A delta robot needs 600 of these driven arms a year; each swings from 30° above level to 80° below at up to 700°/s, takes 18 N m at peak, and so bears 144 N at its elbow, square to the arm. The datum is the shoulder axis on the gear unit's output face, x toward the elbow: the output has a 38 mm pilot bore 2.2 mm deep, twelve M3 threads on a 45 mm circle from 22°, a 3 mm pin hole on that circle at 187°, grease that must stay in, and a screw head at its centre that stands out 1 mm. The elbow axis is parallel at x = 125, where a shaft runs in two 10 × 15 × 4 bearings in a seat 20 mm long, centred on the output face's plane, and a thin sensor vane is held on the outer side by the root screws at 82° and 112°.

Every gram here is accelerated, so the arm is milled from 7075. It is 10 mm thick, 57 mm deep at the root and 19 mm at the tip.

Pockets 7.5 mm deep leave a 2.4 mm rim and zigzag ribs of 2.2 mm. About 40 mm from the shoulder the bending moment is 144 N × 85 mm = 12 N m. Over a rim spacing of 35 mm that gives about 15 MPa, so stiffness and mass decide the section.

A spigot 1.8 mm high centres the arm, with an O-ring groove round it for the grease. The pin only sets the angle. A 35 mm dimple clears the screw head. Ten of the root holes are counterbored; the two under the vane are plain, so it lies flat.

The tip is 20 mm wide and has one through bore for both bearings, so they line up. Two M2.5 threads on each face take screws whose heads lap over the outer rings.

The model, in build123d:

```python
"""Upper arm."""

import math
from build123d import *

PITCH = {2: 0.4, 2.5: 0.45, 3: 0.5, 4: 0.7, 5: 0.8, 6: 1, 8: 1.25}  # ISO metric coarse
TAP_DRILL = {2: 1.6, 2.5: 2.05, 3: 2.5, 4: 3.3, 5: 4.2, 6: 5, 8: 6.8}
CLEAR = {2: 2.4, 2.5: 2.9, 3: 3.4, 4: 4.5, 5: 5.5, 6: 6.6, 8: 9}
COUNTERBORE = {2: (4.3, 2.2), 2.5: (5, 2.7), 3: (6, 3.2), 5: (9.5, 5.5), 6: (11, 6.5), 8: (14, 8.5)}  # diameter, depth, for ISO 4762
RUN_OUT = 3  # pitches of tap drill under a blind thread
LEAD_IN = 0.3
PILOT_PLAY = 0.03
HIGH = (Align.CENTER, Align.CENTER, Align.MAX)


def polar(radius, angle, centre=(0, 0)):
    return centre[0] + radius * math.cos(math.radians(angle)), centre[1] + radius * math.sin(math.radians(angle))


def ring(radius, count, start=0):
    return [polar(radius, start + 360 * k / count) for k in range(count)]


ARM_L = 125
OUTPUT_PILOT = 38
OUTPUT_PCD = 45
ROOT_SCREWS = ring(OUTPUT_PCD / 2, 12, 22)
VANE_SCREWS = ROOT_SCREWS[2:4]
SUNK_ROOT_SCREWS = [p for p in ROOT_SCREWS if p not in VANE_SCREWS]
ROOT_DOWEL_TURN, ROOT_DOWEL_DEPTH = 187, 4
ROOT_DOWEL = polar(OUTPUT_PCD / 2, ROOT_DOWEL_TURN)
THIN_GROOVE = (1.25, 0.8)
ARM_T, ROOT_R, TIP_R, TIP_W, TIP_CORNER, BOSS_FROM = 10, 28.5, 9.5, 20, 3, 114
ARM_KNEE, ARM_BACK, BELLY_R = 77, (105, 20), 103
RIM, RIB, POCKET_DEPTH, POCKET_R, RECESS_DEPTH = 2.4, 2.2, 7.5, 1.1, 0.6
RIB_NODES = [(17, 30), (35, -12), (49.5, 28), (63.5, -1), (76.5, 27), (88, 0), (99.5, 21), (109, -2), (117, 15)]
ARM_SPIGOT_D, ARM_SPIGOT_H, ARM_DIMPLE = OUTPUT_PILOT - PILOT_PLAY, 1.8, (35, 2.5)  # the dimple's diameter, and its depth from the output face
PIVOT_BEARING = (10, 15, 4)  # 6700
KEEPER_R = 9.4
ARM_KEEPERS = ring(KEEPER_R, 2, 135)
DEPTH = {"foot": 11, "fixture": 8, "feeder": 10, "post": 13, "window": 13, "hub": 15, "reducer": 8, "home": 6, "keeper": 6, "box": 7, "chassis": 9, "cover": 7, "camera": 12, "pin": 5.8, "tip": 5.5}


def drilled(d, depth):
    """A hole that goes only inward from each current location."""
    Cylinder(d / 2, depth, align=HIGH, mode=Mode.SUBTRACT)


def blind_thread(d, depth):
    drilled(d, depth)
    drilled(TAP_DRILL[d], depth + RUN_OUT * PITCH[d])


def sunk(d, through):
    """A clearance hole with a counterbore for a cap screw."""
    drilled(CLEAR[d], through)
    drilled(*COUNTERBORE[d])


def lead_in(d, size=LEAD_IN):
    Cone(d / 2, d / 2 + size, size, align=HIGH, mode=Mode.SUBTRACT)


def on(z, points):
    return Locations(*[(x, y, z) for x, y in points])


def under(z, points):
    return Locations(*[Location((x, y, z), (180, 0, 0)) for x, y in points])


def near(shapes, *points):
    return [min(shapes, key=lambda s: (s.center() - Vector(p)).length) for p in points]


def revolved(points):
    """The half section (radius, z) of a round piece."""
    with BuildSketch(Plane.XZ) as section:
        Polygon(*points, align=None)
    return section.sketch


def band(inner, outer, start, end):
    return revolved([(inner / 2, start), (outer / 2, start), (outer / 2, end), (inner / 2, end)])


def belly_centre():
    """The belly's arc touches the root's circle and the tip's."""
    a, b = BELLY_R + ROOT_R, BELLY_R + TIP_R
    x = (a * a - b * b + ARM_L ** 2) / (2 * ARM_L)
    return Vector(x, -math.sqrt(a * a - x * x))


def arm_outline():
    centre, tip = belly_centre(), Vector(ARM_L, 0)
    on_root, on_tip = centre.normalized() * ROOT_R, tip + (centre - tip).normalized() * TIP_R
    crown, corner = polar(TIP_R, 60, (ARM_L, 0)), (ARM_L + TIP_R, -TIP_R)
    with BuildSketch() as side:
        with BuildLine():
            ThreePointArc((0, ROOT_R), (-ROOT_R, 0), on_root)
            RadiusArc(on_root, on_tip, BELLY_R)
            RadiusArc(on_tip, (ARM_L, -TIP_R), -TIP_R)
            FilletPolyline((ARM_L, -TIP_R), corner, (ARM_L + TIP_R, 0), radius=TIP_CORNER)
            RadiusArc((ARM_L + TIP_R, 0), crown, -TIP_R)
            ThreePointArc(crown, ARM_BACK, (ARM_KNEE, ROOT_R))
            Line((ARM_KNEE, ROOT_R), (0, ROOT_R))
        make_face()
    return Sketch([f if f.normal_at().Z > 0 else -f for f in side.faces()])


def arm_field(root_r, end):
    """The arm's side inside its rim, between the root and the tip boss."""
    outline = arm_outline()
    with BuildSketch() as field:
        add(outline)
        offset(amount=-RIM)
        Circle(root_r, mode=Mode.SUBTRACT)
        with Locations((end, 0)):
            Rectangle(ARM_L, ARM_L, align=(Align.MIN, Align.CENTER), mode=Mode.SUBTRACT)
    return field.sketch


def arm_pockets():
    field = arm_field(ROOT_R + 0.5, BOSS_FROM - 1.3)
    with BuildSketch() as pockets:
        add(field)
        for a, b in zip(RIB_NODES[1:], RIB_NODES[2:]):
            run = Vector(b) - Vector(a)
            with Locations((Vector(a) + Vector(b)) / 2):
                Rectangle(run.length + 2 * RIB, RIB, rotation=math.degrees(math.atan2(run.Y, run.X)), mode=Mode.SUBTRACT)
    cells = [f for f in pockets.faces() if f.area > 30]
    return Sketch([offset(offset(f, -POCKET_R), POCKET_R).face() for f in cells])


def arm_recess():
    return Sketch([offset(offset(arm_field(ROOT_R - 1, BOSS_FROM + 1), -2), 2).face()])


def tip_boss():
    outline = arm_outline()
    with BuildSketch() as boss:
        add(outline)
        with Locations((BOSS_FROM, 0)):
            Rectangle(ARM_L, ARM_L, align=(Align.MIN, Align.CENTER), mode=Mode.INTERSECT)
    return boss.sketch


def pivot_seat(keepers):
    """At each current location, on a face of the tip: half the bearing bore and two holes for keeper screws."""
    drilled(PIVOT_BEARING[1], TIP_W / 2)
    lead_in(PIVOT_BEARING[1])
    with on(0, keepers):
        blind_thread(2.5, DEPTH["keeper"])


outline, boss, pockets, recess = arm_outline(), tip_boss(), arm_pockets(), arm_recess()
groove = band(ARM_SPIGOT_D, ARM_SPIGOT_D + 2 * THIN_GROOVE[0], 0, THIN_GROOVE[1])
with BuildPart() as arm:
    extrude(outline, ARM_T, dir=(0, 0, 1))
    extrude(boss, TIP_W - ARM_T, dir=(0, 0, -1))
    Cylinder(ARM_SPIGOT_D / 2, ARM_SPIGOT_H, align=HIGH)
    chamfer(near(arm.faces(), (0, 0, -ARM_SPIGOT_H))[0].edges(), LEAD_IN)
    revolve(groove, mode=Mode.SUBTRACT)
    extrude(pockets, POCKET_DEPTH, dir=(0, 0, 1), mode=Mode.SUBTRACT)
    extrude(Pos(0, 0, ARM_T) * recess, RECESS_DEPTH, dir=(0, 0, -1), mode=Mode.SUBTRACT)
    with on(ARM_T, SUNK_ROOT_SCREWS):
        sunk(3, ARM_T)
    with on(ARM_T, VANE_SCREWS):
        drilled(CLEAR[3], ARM_T)
    with under(0, [ROOT_DOWEL]):
        drilled(3, ROOT_DOWEL_DEPTH)
    with under(-ARM_SPIGOT_H, [(0, 0)]):
        drilled(ARM_DIMPLE[0], ARM_DIMPLE[1] + ARM_SPIGOT_H)
    with on(ARM_T, [(ARM_L, 0)]):
        pivot_seat(ARM_KEEPERS)
    with under(ARM_T - TIP_W, [(ARM_L, 0)]):
        pivot_seat([(x, -y) for x, y in ARM_KEEPERS])

result = arm.part
```
